A capacitor bank is a strapped block of round cans on a 1.5 mm steel base plate, and at each end a vertical M4 x 0.7 screw draws a hook down to hold the block; this part, held to the plate by two projection welds, anchors that screw and stops the block lengthwise. Measured from the plate's top and the block's end face, the screw stands 8 mm out, leaves the hook 54 mm up, ends 16 mm up and pulls with up to 150 N, with a 7 mm lock nut to be tightened from the side below the thread. The block may be 0.6 mm longer at each end, M6 bolts with 12 mm washers stand 12 mm out and 18 mm to either side of the centreline, and 20,000 parts a year are needed for use in a dry enclosure.

The part needs a foot on the plate, a stop beside the block and a thread above, and one bent strip gives all three. I make it a C that opens outwards, so that a spanner reaches the lock nut. At 20,000 a year it comes from a progressive die, in 1.5 mm S355.

The leg's face stands 1 mm from the block. Four cans within 0.15 mm and the three boards between them within 0.2 mm make the block up to 1.2 mm longer, 0.6 mm at each end; the support's own place takes 0.25 mm, which leaves 0.15 mm. The strip is 16 mm wide and stays 4 mm clear of the bolt washers. The screw pulls 6.25 mm from the leg's middle, so the leg sees 150 x 6.25 / 6 = 156 MPa, under half the yield.

Plain 1.5 mm sheet holds only two turns of an M4 thread. An extruded collar makes the thread 2.9 mm long, about four turns, and gives the lock nut a seat. The ear's top is 31.5 mm above the plate. Inside bends are 1.2 mm, 0.8 of the thickness.

The part in FreeCAD (millimetres):

```python
"""Support at the +X end.

X counts from the block's middle and Z from the plate's underside:
the block's end face is at X = 94, the plate's top at Z = 1.5.
"""

import FreeCAD as App
import Part
from FreeCAD import Vector

CANS = 4
CAN_R = 22.25
BOARD_T = 3
PITCH = 2 * CAN_R + BOARD_T
CAN_X = [(i - (CANS - 1) / 2) * PITCH for i in range(CANS)]
STRAP_T = 0.5
SHEET = 1.5
CLAMP_W = 16
CLAMP_BEND = 1.2
EAR_END = 106.5
SUPPORT_H = 33
BUNDLE_PLAY = 1  # at each end, for cans within 0.15, boards within 0.2 and supports within 0.25
SUPPORT_X = CAN_X[-1] + CAN_R + STRAP_T + BUNDLE_PLAY
SCREW_X = 102
SCREW_D = 4
THREAD_COLLAR_H = 1.4


def rounded_block(x0, x1, z0, z1, radius):
    """A block as wide as the clamp, with its two edges across the width at x0 rounded."""
    block = Part.makeBox(x1 - x0, CLAMP_W, z1 - z0, Vector(x0, -CLAMP_W / 2, z0))
    edges = [e for e in block.Edges
             if abs(e.CenterOfMass.x - x0) < 0.01 and abs(e.CenterOfMass.y) < 0.01]
    return block.makeFillet(radius, edges)


outside = rounded_block(SUPPORT_X, EAR_END, SHEET, SUPPORT_H, CLAMP_BEND + SHEET)
inside = rounded_block(SUPPORT_X + SHEET, EAR_END + 1, 2 * SHEET, SUPPORT_H - SHEET, CLAMP_BEND)
strip = outside.cut(inside)

# extruded collar, tapped M4
collar_h = SHEET + THREAD_COLLAR_H
collar_base = Vector(SCREW_X, 0, SUPPORT_H - collar_h)
collar = Part.makeCylinder((SCREW_D + SHEET) / 2, collar_h, collar_base)
hole = Part.makeCylinder(SCREW_D / 2, collar_h + 2, collar_base - Vector(0, 0, 1))
support = strip.fuse(collar).cut(hole).removeSplitter()

result = support
Part.show(result)
```
